A toy robot's head is built in two shells, and this is the lower one. It carries the head on the neck and frames the mouth. Datum: head centre on the seam; x right, y forward, z up, in mm.

- Upper shell: 118 across at z = 0. Its three 5.8 pillars, piloted for 2.6 screws, end at (17, -40, 11) and (±24, 0, 21). Screws go in from below.
- Mouth grille: 18 wide, from z = -31.5 to -12, with its back at y = 36. From the middle of its back a nozzle, 5.8 across and 8 long, runs rearward into the 7 hose and needs a free way.
- Neck collar: flat top 38 below the centre, tilted 6° so that its front is nearer the seam, with a 57 bore. Two 2.6 screws sit 13 from the neck axis at 130° and 290°.
- Hose and wires need a 17 passage on the neck axis.
- Each ear fits a round spigot 33.4 across, half of it on this shell.
- Load: the 16 N toy lifted by its head.
- Indoor use; 100,000 a year.

The shell must look finished from outside and take screws from below, so it is an ABS injection moulding with 2 mm walls, open at the seam.

The upper shell's pillars end above the seam. Three tubes therefore rise from the floor to meet them. Each is 8.4 mm across, sinks the screw head, and ends in a ring that locates its pillar.

The floor is square to the neck, which gives the head its 6° nod. Two short arcs below it centre the shell in the collar's bore. The collar screws pull on the 2 mm floor: 8 N each over a 4.9 mm head is π × 4.9 × 2 = 31 mm² in shear, or 0.3 MPa. Bending asks more: a screw sits up to 22 mm from the wall, and a strip of floor only 20 mm wide, held at the wall alone, would see 6 × 8 × 22 / (20 × 2²) = 13 MPa. ABS yields at about 40 MPa, so the floor holds. A 19 mm hole passes the hose and wires.

A side core forms the mouth opening. Behind it two angle ribs give the grille's back a face for cement. The cheek scoops and nape grooves are styling.

The part in CadQuery (millimetres):

```python
"""Head bottom."""

import math
import cadquery as cq

WALL = 2
DRAFT = 1.2
RIB_DRAFT = 0.6
CLEAR_D = 2.9
BOSS_D = 5.8
WELL_D = 5.6
WELL_WALL = 1.4
GLUE = 0.03
HEAD_NOD = 6
HEAD_R, HEAD_H, HEAD_FLOOR = 59, 46, -38
GROOVE_X, GROOVE_W, GROOVE_DEEP, GROOVE_PAIR, TEMPLE_GROOVE = 9.2, 1, 0.7, 4, 2.8
CROWN_Y = (-14, 4)
EAR_X = 58.6
EAR_SPIGOT_R = 16.7
EAR_SEAT = [(19.3, 40), (19, EAR_X - 0.5), (EAR_SPIGOT_R, EAR_X - 0.1), (EAR_SPIGOT_R - 0.2, EAR_X + 6.7)]
EAR_POD, TEMPLE_X, TEMPLE_PROUD = [(31, 38), (26.5, 54), (22.5, 55), (21.8, EAR_X - 1)], 39, 1.3
EAR_PROP = (EAR_X - 1, 12.5, -35)  # outer face, half width, underside
NECK_RIM = [(31.6, -33), (32.9, -42.5), (34.4, -42.5), (35.7, -33)]
NAPE = [(33.5, -27), (33.5, -39.5), (36, -39.5), (41.5, -34.5), (42.5, -27)]
CHEEK_AT, CHEEK_R = (173.4, 33, -22), 120  # the scoops beside the mouth: distance, bearing and rise of their centres
MOUTH_W = 18
MOUTH_Z = (-31.5, -12)
MOUTH_BACK = 36
MOUTH_SEAT = [(4.3, 41), (4.3, 34.4), (7.2, 34.4), (7.2, 26), (8.9, 26), (8.9, 41)]  # in plan, one of two angle ribs on which the grille's back is cemented
HEAD_SCREWS = [((17, -40), 11), ((-24, 0), 21), ((24, 0), 21)]  # place, height of the joint
NECK_SCREW_X = 13
NECK_BORE = 17
COLLAR_SCREW_ANGLES, COLLAR_PILOT = (130, 290), [(26.4, 0.5), (27, -3), (27.9, -3), (28.6, 0.5)]  # unevenly set, so that the collar fits one way only


def tan(degrees):
    return math.tan(math.radians(degrees))


def polar(r, degrees):
    return r * math.cos(math.radians(degrees)), r * math.sin(math.radians(degrees))


def rect(a0, a1, b0, b1):
    return [(a0, b0), (a1, b0), (a1, b1), (a0, b1)]


def inset(points, t):
    """The outline, which runs counterclockwise, moved inward by t."""
    spots = [cq.Vector(*p) for p in points]
    out = []
    for back, p, ahead in zip(spots[-1:] + spots[:-1], spots, spots[1:] + spots[:1]):
        n0 = cq.Vector(back.y - p.y, p.x - back.x).normalized()
        n1 = cq.Vector(p.y - ahead.y, ahead.x - p.x).normalized()
        q = p + (n0 + n1) * (t / (1 + n0.dot(n1)))
        out.append((q.x, q.y))
    return out


def prism(points, h0, h1, draft=DRAFT, plane="XY"):
    """An outline drawn from h0 to h1; it narrows by the draft."""
    return (
        cq.Workplane(plane)
        .workplane(offset=h0)
        .polyline(points)
        .close()
        .workplane(offset=h1 - h0)
        .polyline(inset(points, abs(h1 - h0) * tan(draft)))
        .close()
        .loft(ruled=True)
    )


def turned(profile, at=(0, 0), ring=False):
    """A profile of (radius, height) turned about the vertical; unless it is a ring, it is closed along the axis."""
    if not ring:
        profile = [(0, profile[0][1]), *profile, (0, profile[-1][1])]
    return (
        cq.Workplane("XZ")
        .polyline(profile)
        .close()
        .revolve(360, (0, 0, 0), (0, 1, 0))
        .rotate((0, 0, 0), (0, 0, 1), 80)
        .translate((*at, 0))
    )


def peg(d, at, h0, h1, draft=0):
    """A pin of diameter d at h0, which narrows toward h1 by the draft."""
    return turned([(d / 2, h0), (d / 2 - abs(h1 - h0) * tan(draft), h1)], at)


def well(at, seat, mouth):
    """The tube in which a screw's head is sunk, from the boss that it meets out to the wall."""
    return peg(WELL_D + 2 * WELL_WALL, at, seat, mouth, -RIB_DRAFT)


def well_bore(at, seat, mouth):
    return turned([(CLEAR_D / 2, seat + 1), (CLEAR_D / 2, seat - WALL), (WELL_D / 2, seat - WALL), (WELL_D / 2 + (seat - mouth) * tan(RIB_DRAFT), mouth)], at)


def well_socket(at, seat):
    """The ring on a well's end that locates the boss of the other half."""
    inner, outer = BOSS_D / 2 + 0.12, WELL_D / 2 + WELL_WALL
    return turned([(inner, seat), (inner + 0.15, seat + 1.2), (outer - 0.05, seat + 1.2), (outer, seat)], at, ring=True)


def dome(t):
    """The egg of the head, t inside its skin."""
    points = [((HEAD_R - t) * c, (HEAD_H - t) * s) for c, s in (polar(1, a) for a in range(-90, 91, 15))]
    return (
        cq.Workplane("XZ")
        .spline(points, tangents=[(1, 0), (-1, 0)])
        .close()
        .revolve(360, (0, 0, 0), (0, 1, 0))
        .rotate((0, 0, 0), (0, 0, 1), 15)
    )


def behind_crown(x, t):
    return prism(rect(x, 80, -60, -4 - t), 2, -45)


def ear_mount(t):
    """The seat of the right ear, with the stepped pod behind it."""
    seat = turned([*((r - t, x - t * (x > 45)) for r, x in EAR_SEAT), (1.2, EAR_SEAT[-1][1] + 0.4 - t)])
    pod = turned([*((r - t * 1.1, x - t * 0.9) for r, x in EAR_POD), (1.2, EAR_X - 0.4 - t)])
    # the vertical axis is laid along x
    seat, pod = (s.rotate((0, 0, 0), (1, 1, 1), 120) for s in (seat, pod))
    return seat, pod.intersect(behind_crown(0, t))


def ear_prop(t):
    face, half, bottom = EAR_PROP
    length, width, height = face - t - 25, 2 * (half - t), bottom + t + 6
    narrowing = abs(height) * tan(DRAFT)
    top = cq.Sketch().rect(length, width).vertices().fillet(1)
    foot = cq.Sketch().rect(length - 2 * narrowing, width - 2 * narrowing).vertices().fillet(1 - narrowing)
    return (
        cq.Workplane("XY", origin=(25 + length / 2, 0, -6))
        .placeSketch(top, foot.moved(cq.Location((0, 0, height))))
        .loft(ruled=True)
    )


def temples():
    """The raised crescents behind the ears."""
    quarter = cq.Workplane("XY").box(80, 80, 50, centered=False).translate((0, -80, -50))
    return dome(-TEMPLE_PROUD).intersect(behind_crown(TEMPLE_X, 0)).intersect(quarter).mirror("YZ", union=True)


def upright(solid):
    """A feature that is square to the neck, in the frame of the nodding head."""
    return solid.rotate((0, 0, 0), (1, 0, 0), HEAD_NOD)


def head_bottom_form(t):
    distance, bearing, rise = CHEEK_AT
    scoop = (
        cq.Workplane("XY", origin=(0, distance, 0))
        .sphere(CHEEK_R + t)
        .rotate((0, 0, 0), (1, 0, 0), rise)
        .rotate((0, 0, 0), (0, 0, 1), -bearing)
    )
    form = dome(t).cut(scoop).cut(scoop.mirror("YZ"))
    for mount in (*ear_mount(t), ear_prop(t)):
        form = form.union(mount.mirror("YZ", union=True))
    upper = cq.Workplane("XY", origin=(0, 0, 0.5 if t else 0)).box(160, 160, 60, centered=(True, True, False))
    return form.cut(upper).cut(upright(peg(76, (0, 2), HEAD_FLOOR + t, -60)))


def nape_grooves():
    """The grooves that run down the back of the head: two pairs in the middle, and one before each temple."""
    lines = [(TEMPLE_X - 1, TEMPLE_GROOVE / 2), *((GROOVE_X + way * GROOVE_PAIR / 2, GROOVE_W / 2) for way in (-1, 1))]
    slabs = [prism(rect(x - half, x + half, -70, CROWN_Y[0] - 1), 1, -50, -0.7) for x, half in lines]
    return [slab.cut(dome(GROOVE_DEEP)).mirror("YZ", union=True) for slab in slabs]


def mouth_window():
    """The opening for the grille, which ends on the faces of its seat."""
    mouth = inset(rect(-MOUTH_W / 2, MOUTH_W / 2, *MOUTH_Z), -0.05)
    return prism(mouth, GLUE - MOUTH_BACK, -80, -RIB_DRAFT, "XZ")


COLLAR_SCREWS = [polar(NECK_SCREW_X, angle) for angle in COLLAR_SCREW_ANGLES]

below = HEAD_FLOOR - 9
collar_pilot = turned([(r, HEAD_FLOOR + z) for r, z in COLLAR_PILOT], ring=True).intersect(prism(rect(-16, 16, -40, 40), HEAD_FLOOR + 1, below, 2))
nod = cq.Location((0, 0, 0), (1, 0, 0), HEAD_NOD)
screw_seats = [(nod * cq.Location((*at, HEAD_FLOOR + WALL / 2))).toTuple()[0] for at in COLLAR_SCREWS]
mouth_seat = prism(MOUTH_SEAT, HEAD_FLOOR + WALL, MOUTH_Z[1] - 0.5, RIB_DRAFT).mirror("YZ", union=True)

shell = head_bottom_form(0).union(temples())
for groove in nape_grooves():
    shell = shell.cut(groove)
shell = shell.union(upright(turned(NECK_RIM, ring=True)))
shell = shell.union(upright(turned(NAPE, ring=True).intersect(prism(rect(-60, 60, -60, 4), -26, -45, 8))))

hollow = head_bottom_form(WALL).cut(mouth_seat)
for at, seat in HEAD_SCREWS:
    hollow = hollow.cut(well(at, seat, below))
shell = shell.cut(hollow)

for at, seat in HEAD_SCREWS:
    shell = shell.union(well(at, seat, -1)).union(well_socket(at, seat))
for at, seat in HEAD_SCREWS:
    shell = shell.cut(well_bore(at, seat, below))

shell = shell.cut(mouth_window()).union(upright(collar_pilot))
for x, y, z in screw_seats:
    shell = shell.cut(peg(CLEAR_D + 0.1, (x, y), z - WALL, z + WALL))
neck_bore = cq.Workplane("XY", origin=(0, -HEAD_FLOOR * tan(HEAD_NOD), HEAD_FLOOR + 1)).cylinder(4 * WALL, NECK_BORE / 2 + 1)
shell = shell.cut(neck_bore)

result = shell
```
